800 of these are needed a year, two for each linear stage. Each grips one end of a thin steel cover band from below while the band is drawn taut.

Datum: x from the centreline, y inward from the stage's end, z from the band's underside.
- Band: 130 mm wide. Seven M3 screws come down through it at x = 0 and ±40.5 on y = 32, and at x = ±20.25 and ±60.75 on y = 43.5. Their tips reach z = −6.
- Tensioning, at the stage's far end only: two M3 screws come in from the end at x = ±11, z = −6.5, with tips at y = 30. They pull the piece outward with 500 N in all.
- An end wall stands at y = 20. Leave at least 2 mm for the pull.
- The carriage comes no nearer than y = 59.
- Two rubber buffers, 20 mm in diameter, lie below with axes at x = ±35, z = −20.5, from y = 24.5 inward. Squeezed, they swell to 26 mm and must not be pinched.

A plain flat bar does the gripping, so I start from 25.4 × 9.525 mm aluminium stock, sawn 140 mm long. Only the holes and two reliefs need work, and a jig places the holes.

The bar lies from y = 22.6 to 48, which takes in both screw rows and leaves 2.6 mm to the end wall for tensioning. Seven M3 threads run through it, and each screw engages 6 mm. The two tensioning threads enter the outer face 12 mm deep. The screws use 7.4 mm of that and carry 250 N each.

The buffers decide the underside. At full thickness it would lie 11 mm above their axes. That clears the free rubber by 1 mm, but the swollen radius is 13 mm. Two reliefs, 20 mm wide and 3 mm deep, raise the underside to 14 mm above the axes. They leave 6.5 mm of metal, just more than the screws' reach.

CAD program (FreeCAD, mm):

```python
"""Clamp bar. The origin is the middle of its top face, at the brief's y = 35.3. JACK_Z and BAR_TOP count from the stage's underside."""

import FreeCAD as App
import Part
from FreeCAD import Vector

WIDTH = 140
CORE_DRILL = {3: 2.5, 4: 3.3, 5: 4.2, 6: 5.0, 8: 6.8}
PITCH = {3: 0.5, 4: 0.7, 5: 0.8, 6: 1.0, 8: 1.25}
RUN_OUT = 3  # pitches of core hole beyond a blind thread
UP = Vector(0, 0, 1)
FRONT = Vector(0, -1, 0)
PORT_X = 35
BULGE_W, BULGE = 20, 3  # room for the buffers to swell under the bar
CLAMP_Y = 3
CLAMP_L = 45
BAR_W, BAR_T, BAR_TOP = 25.4, 9.525, 83
BAR_Y = CLAMP_Y + CLAMP_L - BAR_W / 2
GRIP_PITCH = 40.5
GRIP_HOLES = [(GRIP_PITCH * (i - 1), 32) for i in range(3)] + [(GRIP_PITCH * (1.5 - i), 43.5) for i in range(4)]
JACK_XS, JACK_Z, JACK_TAP = (-11, 11), 76.5, 12  # two M3 through the end wall at the far end draw the bar there outward


def drill(shape, places, way, d, depth):
    return shape.cut([Part.makeCylinder(d / 2, depth, p, way * -1) for p in places])


def tap(shape, places, way, size, depth):
    shape = drill(shape, places, way, size, depth)
    return drill(shape, places, way, CORE_DRILL[size], depth + RUN_OUT * PITCH[size])


bar = Part.makeBox(WIDTH, BAR_W, BAR_T, Vector(-WIDTH / 2, -BAR_W / 2, -BAR_T))
bar = drill(bar, [Vector(x, y - BAR_Y, 0) for x, y in GRIP_HOLES], UP, 3, BAR_T)
for x in (-PORT_X, PORT_X):
    bar = bar.cut(Part.makeBox(BULGE_W, BAR_W, BULGE, Vector(x - BULGE_W / 2, -BAR_W / 2, -BAR_T)))
bar = tap(bar, [Vector(x, -BAR_W / 2, JACK_Z - BAR_TOP) for x in JACK_XS], FRONT, 3, JACK_TAP)

result = bar
Part.show(result)
```
